A short link joins a crank to the hip arm in a toy dog that rears once a second. Each dog has two, so 200,000 a year.

Take the crank pin's centre as datum. The hip arm's pin is 17.6 mm away and parallel. Both pins are acetal, 4.4 mm in diameter. At each pin the link sits between a shoulder and the 7 mm washer of a retaining screw, with 2.3 mm between them at the crank and 2.4 mm at the arm.

The link pushes the dog up. If a child presses the dog down while it is fully reared, crank and link stand in line and the link takes about 60 N in compression. It runs greased, inside the body, in room air.

The governing load is 60 N of compression on a thin bar between acetal pins. PA6 is tough, and it runs better on acetal than acetal on itself, so the link is moulded in it.

The bar is 4 mm wide and 2 mm thick, which leaves 0.3 mm of side play at the crank. Stress is 60/(4 × 2) = 7.5 MPa. Buckling is the closer limit: with a modulus of 1,000 MPa for moist nylon and freely hinged ends, π² × 1,000 × 2.67/17.6² ≈ 85 N. The washers and shoulders steady the eyes, so the real margin is larger.

The eyes are 7.4 mm across, a little more than the washers, and their 4.6 mm holes run 0.2 mm loose on the pins. The holes have a lead-in on both faces, and the link is the same from either side and end, so it can't be fitted wrongly.

The part in OpenSCAD (millimetres):

```openscad
// Hip link.

$fn = 96;
eps = 0.01;

PLAY = 0.2;  // of a plain bearing, on the diameter
HIP = [70.5, 35.6];
MODULE = 0.5;
OUTPUT_CLOSER = 0.05;
PINION = 10;
WHEEL = 36;
OUTPUT = 40;
CROWN_AT = [54, 41.5];
TRAIN_ANGLES = [23, 90, 182];
THROW = 4.5;  // crank
HIP_ARM = 20.5;  // the hip arm's length and heading, on all fours
HIP_ARM_ANGLE = 159;
CRANK_PHASE = -45;  // on all fours, from its dead centre; through twice this angle the dog stands on paws and heels, and the paws draw it about 7 along
PIN_D = 4.4;
LINK_T = 2;
LINK_W = 4;

function step(at, angle, length) = at + length * [cos(angle), sin(angle)];
function heading(a, b) = atan2(b[1] - a[1], b[0] - a[0]);
function apart(a, b) = norm(b - a);

SECOND_AT = step(CROWN_AT, TRAIN_ANGLES[0], MODULE * (PINION + WHEEL) / 2);
THIRD_AT = step(SECOND_AT, TRAIN_ANGLES[1], MODULE * (PINION + WHEEL) / 2);
CRANK_AT = step(THIRD_AT, TRAIN_ANGLES[2], MODULE * (PINION + OUTPUT) / 2 - OUTPUT_CLOSER);
ARM_PIN = step(HIP, HIP_ARM_ANGLE, HIP_ARM);
CRANK_TURN = heading(ARM_PIN, CRANK_AT) + CRANK_PHASE;
CRANK_PIN = step(CRANK_AT, CRANK_TURN, THROW);
LINK_L = apart(CRANK_PIN, ARM_PIN);

// A hole along Z with a lead-in at both ends.
module bore(d, z0, z1) {
    rotate_extrude()
        polygon([
            [0, z0 - eps], [d / 2 + 0.2, z0 - eps], [d / 2 + 0.2, z0], [d / 2, z0 + 0.3],
            [d / 2, z1 - 0.3], [d / 2 + 0.2, z1], [d / 2 + 0.2, z1 + eps], [0, z1 + eps]
        ]);
}

module link() {
    difference() {
        linear_extrude(LINK_T) {
            translate([0, -LINK_W / 2])
                square([LINK_L, LINK_W]);
            for (x = [0, LINK_L])
                translate([x, 0])
                    circle(PIN_D / 2 + 1.5);
        }
        for (x = [0, LINK_L])
            translate([x, 0, 0])
                bore(PIN_D + PLAY, 0, LINK_T);
    }
}

link();
```
